A cable on a wearable robot is tensioned by hand, and the setting must not drift as the wearer walks. Design the knob that turns the adjuster and locks it. Heights are along the adjuster's axis from the bracket's top.

- The adjuster is an M5 screw with a hexagon 8 mm across flats and 9 mm long. The hexagon's underside stands between 6.5 and 12.5 mm up, depending on the setting.
- Two fixed lugs, 2.6 mm in diameter and 1.8 high, stand on the bracket 6.95 mm either side of the axis.
- A light spring of 7.6 mm outside diameter stands round the screw and pushes from the hexagon's underside toward the bracket.
- The knob must release at every setting and must not come off.
- A flat tube face lies 12.9 mm from the axis at the bracket's top. The axis leans 12° toward it going up.
- Finger torque only; 120 a year.

Lock and release come from one axial movement: down, the knob sits on the lugs; pulled up, it turns. Six flutes round the 13 mm body give grip and also receive the lugs, so it locks every 60°, or 0.13 mm of M5 thread.

The hexagonal socket is 8.4 mm across flats and starts 4.5 mm up. Below it the bore is round, 8 mm, so the hexagon's corners stop there and keep the knob on. With the adjuster fully in, that still leaves 6.5 − 4.5 = 2 mm of lift over 1.8 mm lugs. With it fully out, the 15 mm height keeps 2.5 mm of hexagon engaged.

The spring stands on a 1 mm floor inside the round bore. The flutes lie over the socket's flats, where 1.2 mm of wall remains.

PA12, sintered standing, makes the stepped socket without tooling and is strong enough for fingers.

CAD program (CadQuery, mm):

```python
"""Tensioner knob. Pulled up off the lugs, it turns the adjuster by its hexagon."""

import math

import cadquery as cq

PLAY = 0.2  # a side, between printed pieces
LUG_H = 1.8
ADJUSTER_AF = 8
ADJUSTER_OUT = 12.5
ADJUSTER_TRAVEL = 6
KNOB_D, KNOB_H, KNOB_FLOOR, KNOB_FLUTES, KNOB_LIFT = 13, 15, 1, 6, ADJUSTER_TRAVEL + LUG_H + PLAY
SPRING_D = 7.6

knob = (
    cq.Workplane("XZ")
    .polyline([
        (2.5 + PLAY, 0),
        (KNOB_D / 2, 0),
        (KNOB_D / 2, KNOB_H - 1.5),
        (KNOB_D / 2 - 0.9, KNOB_H),
        (2.5 + PLAY, KNOB_H),
    ])
    .close()
    .revolve(360, (0, 0, 0), (0, 1, 0))
)

flutes = (
    cq.Workplane("XY")
    .polarArray(KNOB_D / 2 + 0.6, 30, 360, KNOB_FLUTES)
    .circle(1.7)
    .extrude(KNOB_H)
)
knob = knob.cut(flutes)

spring_bore = (
    cq.Workplane("XY")
    .workplane(offset=KNOB_FLOOR)
    .circle(SPRING_D / 2 + PLAY)
    .extrude(KNOB_H - KNOB_FLOOR)
)
knob = knob.cut(spring_bore)

hexagon = (
    cq.Workplane("XY")
    .workplane(offset=ADJUSTER_OUT - KNOB_LIFT)  # the hexagon's corners end its lift
    .polygon(6, (ADJUSTER_AF + 2 * PLAY) / math.cos(math.pi / 6))
    .extrude(KNOB_H)
)
knob = knob.cut(hexagon)

result = knob
```
